- Closes the inner end of a drone's wing, and passes load from the wing joint into the skins beside the main spar.
- Position: its middle is 2.1 mm from the aircraft's centreline. Datum: x forward, z up.
- Skins, bonded straight on: leading edge at x 1,002, z 123; trailing edge at x 497, z 126; inside surfaces 33.5 above and 15 below the chord at the crest. A 0.4 mm strip lines the first 10 mm, measured square to the swept leading edge; along x that is 11.7 mm.
- Joiner sleeve: 22 mm, at x 720, z 133.5.
- Pin bush: 12 mm, at x 620, z 129. In one of the two wings it has a key, 3 high, standing 1.5 out on its front.
- The spar starts just outboard, at x 871.
- Loads at 5 g: 240 N up or down from the sleeve, 80 N from the bush.
- 300 a year, for left and right wings.

This is a flat piece with an exact outline, loaded in its own plane. Laser-cut 3 mm birch plywood suits it, and one shape serves both wings.

Shear runs from the sleeve forward to the spar. There I allow only round holes: five of 18 mm at a pitch of 28, which leave 10 mm between them. At the one next to the sleeve the rib is about 40 mm deep, so 240 N / (3 x 22 mm) = 3.6 MPa. Ahead of the spar, where the rib carries little, a larger window saves weight, with 4 mm left above and below.

Between bush and sleeve the rib stays solid. A window there, from x 640 to 698, would save about 2 g, but the bush's 80 N must cross it to reach the sleeve, 40 N on each 4 mm rail. That would bend the rails at 40 N x 29 mm / (3 x 4² / 6 mm³) = 145 MPa, about three times what birch plywood bears. The solid rib is 33 mm deep at the sleeve's edge, 89 mm from the bush, and bends there at 80 N x 89 mm / (3 x 33² / 6 mm³) = 13 MPa.

The edge lies 0.1 mm under the skins for glue, and steps in at the nose for the strip. The rib stops at x 545, short of the thin trailing edge. Sleeve and bush holes have 0.2 mm of clearance for glue. The bush hole has a notch for the key, which stays empty in the other wing.

CAD program (CadQuery, mm):

```python
"""Root rib, drawn flat about its middle plane: x is the aircraft's x, y is its z."""

from math import sqrt
import cadquery as cq

PLY = 3
BOND = 0.1  # glue line under a skin
SEAM = 0.08  # half the glue line between two skins
HALF_SPAN = 1046
KINK_Y = 215
ROUND_Y = 988
WING = [(0, 1003, 123, 497, 126, 33.5, 15), (KINK_Y, 875, 127, 484, 131, 28.5, 13),
        (ROUND_Y, 411, 141.5, 236.5, 148, 10.8, 6), (HALF_SPAN, 360, 143, 218, 149.2, 9.5, 5.5)]
REFLEX = [(0, 0), (KINK_Y, 6.6), (ROUND_Y, 3.3), (HALF_SPAN, 2.8)]
NOSE_LAP, NOSE_STRIP, NOSE_STRIP_Y = 10, 0.4, (6, ROUND_Y)  # both skins lap this far on to a strip inside the leading edge
JOINER_X = 720
JOINER_Z = 133.5
SLEEVE_D = 22
PIN_X = 620
PIN_Z = 129
BUSH_D = 12
BUSH_KEY = (1.5, 3)
RIB_RAIL = 4  # left above and below a rib's windows
RIB_HOLE, RIB_HOLES = 18, range(752, 865, 28)  # only round holes where shear runs from joiner to spar


def along(rows, at):
    """The row at a station, on straight lines between the given ones."""
    a, b = next((pair for pair in zip(rows, rows[1:]) if at <= pair[1][0]), rows[-2:])
    return [p + (q - p) * (at - a[0]) / (b[0] - a[0]) for p, q in zip(a[1:], b[1:])]


def steps(a, b, count):
    return [a + (b - a) * k / (count - 1) for k in range(count)]


def wing_shape(u):
    """Thickness along the chord, 1 at the crest; hollow toward the trailing edge."""
    return sqrt(u) * (1 - u) ** 1.35 / 0.34


def reflex(u, y):
    return along(REFLEX, abs(y))[0] * 6.75 * u * u * (u - 1)


def wing_z(x, y, side, out=0):
    """Height of the inside of the upper (1) or lower (-1) skin, or `out` beyond it."""
    nose, nose_z, tail, tail_z, above, below = along(WING, abs(y))
    u = min(max((nose - x) / (nose - tail), 0), 1)
    return nose_z + (tail_z - nose_z) * u + reflex(u, y) + side * (SEAM + out + (above if side > 0 else below) * wing_shape(u))


def wing_mid(x, y):
    return (wing_z(x, y, 1) + wing_z(x, y, -1)) / 2


NOSE_ENDS = [cq.Vector(along(WING, y)[0], y, 0) for y in NOSE_STRIP_Y]
NOSE_WAY = (NOSE_ENDS[1] - NOSE_ENDS[0]).cross(cq.Vector(0, 0, 1)).normalized()  # in plan, square to the leading edge


def rib_edge(y, side, xs, inset=BOND):
    """A rib's edge is square, so it follows whichever of its two faces has less room."""
    return [(x, side * min(side * wing_z(x, y + d, side, -inset) for d in (-PLY / 2, PLY / 2))) for x in xs]


def rib_plate(y, rear, inset):
    """The nose is stepped to carry the nose strip; the rest lies `inset` under the skins."""
    nose = along(WING, y + PLY / 2)[0]
    step = nose - (NOSE_LAP + 0.7) / NOSE_WAY.x
    front, back = steps(nose - 4, step, 4), [step + (rear - step) * u ** 1.8 for u in steps(0, 1, 16)]
    under = NOSE_STRIP + 4 * BOND
    runs = [
        rib_edge(y, 1, front, under),
        rib_edge(y, 1, back, inset),
        rib_edge(y, -1, back[::-1], inset),
        rib_edge(y, -1, front[::-1], under),
    ]
    profile = cq.Workplane("XY").spline(runs[0], parameters=list(range(len(runs[0]))))
    for run in runs[1:]:
        profile = profile.lineTo(*run[0]).spline(run, parameters=list(range(len(run))))
    return profile.close().extrude(PLY / 2, both=True)


y, rear = 2.1, 545
x0, x1 = 892, 965  # solid between bush and sleeve, where the bush's load crosses

below = cq.Workplane("XY", origin=(0, 0, -PLY))

corners = rib_edge(y, -1, (x0, x1), BOND + RIB_RAIL) + rib_edge(y, 1, (x1, x0), BOND + RIB_RAIL)
window = below.polyline(corners).close().extrude(2 * PLY).edges("|Z").fillet(2)

holes = (
    below.pushPoints([(x, wing_mid(x, y)) for x in RIB_HOLES])
    .circle(RIB_HOLE / 2)
    .extrude(2 * PLY)
)

sleeve = below.moveTo(JOINER_X, JOINER_Z).circle(SLEEVE_D / 2 + 0.1).extrude(2 * PLY)

key_l, key_w = BUSH_D / 2 + BUSH_KEY[0] + 0.2, BUSH_KEY[1] + 0.2
bush = below.moveTo(PIN_X, PIN_Z).circle(BUSH_D / 2 + 0.1).extrude(2 * PLY)
key = below.moveTo(PIN_X + key_l / 2, PIN_Z).rect(key_l, key_w).extrude(2 * PLY)

result = rib_plate(y, rear, BOND).cut(window).cut(holes).cut(sleeve).cut(bush.union(key))
```
